- Fixed mark against which the tilt of a dividing head is read, to 1°.
- Sits on a flat pad of the base, 10 mm below the tilt axis. The pad has an M5 thread, 8.5 mm deep, 39 mm right of the head's middle plane and 76.5 mm behind the tilt axis.
- The scale is on the right face of the tilting drum, 45.5 mm from the middle plane. The drum's radius is 66.5 mm and its ticks are 1.16 mm apart at the rim.
- At zero tilt, the zero tick meets the drum's rim 2 mm below the tilt axis, at the rear.
- Room: the drum turns in front. A band of radius 73 mm turns beside it, out to 32 mm from the middle plane. The base ends 93 mm behind the axis.
- No working load, but it gets knocked and wiped, and stands in coolant and chips.
- 1,500 a year.

The mark has to stand 8 mm above the pad to meet the zero tick, so I use a block 8 mm high and read at its top edge. A single screw leaves the block free to turn slightly as it is tightened, but that does not change the height of the top, so the reading stays true. It does use up the room, though: with the screw's 0.25 mm play in its hole, a front corner touches the drum after a turn of about 4° one way, and the block's inner side touches the rim of the turning band, which is undercut, after about 3° the other. So the block is held square and clear of both while the screw is tightened, and set again if a knock turns it.

The room sets the plan size. At 13 mm wide, the block runs from 32.5 to 45.5 mm: it clears the turning band by 0.5 mm and ends level with the scale, which keeps parallax small. It is 19 mm long, and its front comes within 0.6 mm of the drum.

It is milled from C45 bar and blackened, so it stands out against the bright scale. The corners are rounded to 1.5 mm and the top edges chamfered.

The M5 cap screw's head sits in a counterbore 10 mm wide and 5.2 mm deep, below the edge that is read.

The model, in OpenSCAD:

```openscad
// Tilt index. The tilt is read at its top edge.

$fn = 96;

eps = 0.01;

index_size = [13, 19, 8];
index_corner = 1.5;
index_chamfer = 0.5;
index_hole_d = 5.5;
index_hole_depth = 9;
index_head = [10, 5.2];  // diameter, depth


// Upright block with rounded corners and a chamfered top edge
module chamfered_block(size, corner, chamfer) {
    hull()
        for (x = [-1, 1], y = [-1, 1])
            translate([x * (size[0] / 2 - corner), y * (size[1] / 2 - corner), 0]) {
                cylinder(r = corner, h = size[2] - chamfer);
                translate([0, 0, size[2] - chamfer])
                    cylinder(r1 = corner, r2 = corner - chamfer, h = chamfer);
            }
}

// Hole with a counterbored head, down from the origin
module drilled(d, depth, head) {
    translate([0, 0, -depth])
        cylinder(d = d, h = depth + eps);
    translate([0, 0, -head[1]])
        cylinder(d = head[0], h = head[1] + eps);
}

module index() {
    difference() {
        chamfered_block(index_size, index_corner, index_chamfer);
        translate([0, 0, index_size[2]])
            drilled(index_hole_d, index_hole_depth, index_head);
    }
}

index();
```
